- Needed: 8,000 a year.
- Job: turns under the stud of a winch handle and stops the handle from lifting out of its socket.
- Socket: eight points, 17.46 mm across flats. The splines' inner edges lie at radius 9.45 mm. One socket point lies on the arm's line, the others every 45°.
- Carried by a spindle on the socket's axis. Its end is a 7 mm round with two flats 5.5 mm apart, which are parallel to the arm's line when locked.
- The spindle turns 22.5° anticlockwise, seen from above, to open. Open, the plate must pass the socket; locked, it must lie under the splines.
- Pull: 100 N upward, possibly on one place only.
- Room below the spindle's bush: 6 mm of height, 25 mm across.
- Salt water reaches it constantly.

A square has four corners that can pass four of the eight points, then lie under the splines after 22.5°. At 16.5 mm across flats it clears the socket by almost 0.5 mm a side. Its rounded corners reach radius 11.17 mm, so each lies 1.7 mm under a spline.

The hole follows the spindle's flats with 0.1 mm of play and stands 22.5° askew to the square. That angle helps to time the lock, so it must come from the tool: hole and outline are stamped in one stroke.

The plate is 2 mm thick stainless 316, tumbled and passivated. If one corner took the whole 100 N, bending beside the riveted end would be about 100 N × 6 mm / 9.9 mm³ = 61 MPa, well below yield.

The model, in OpenSCAD:

```openscad
// Lock plate. The hole lies askew by the lock's swing, so that at rest the corners stand between the stud's points.

$fn = 96;

stud_points = 8;
point_r = 1.2;
swing = 180 / stud_points;
plate_af = 16.5;
plate_t = 2;
tenon_d = 7;
tenon_af = 5.5;
tenon_play = 0.1;
eps = 0.01;

module tenon(length, play = 0) {
    linear_extrude(length)
        intersection() {
            circle(d = tenon_d + play);
            square([tenon_af + play, 2 * tenon_d], center = true);
        }
}

module plate() {
    difference() {
        linear_extrude(plate_t)
            offset(r = point_r)
                square(plate_af - 2 * point_r, center = true);
        translate([0, 0, -eps])
            rotate(swing)
                tenon(plate_t + 2 * eps, tenon_play);
    }
}

plate();
```
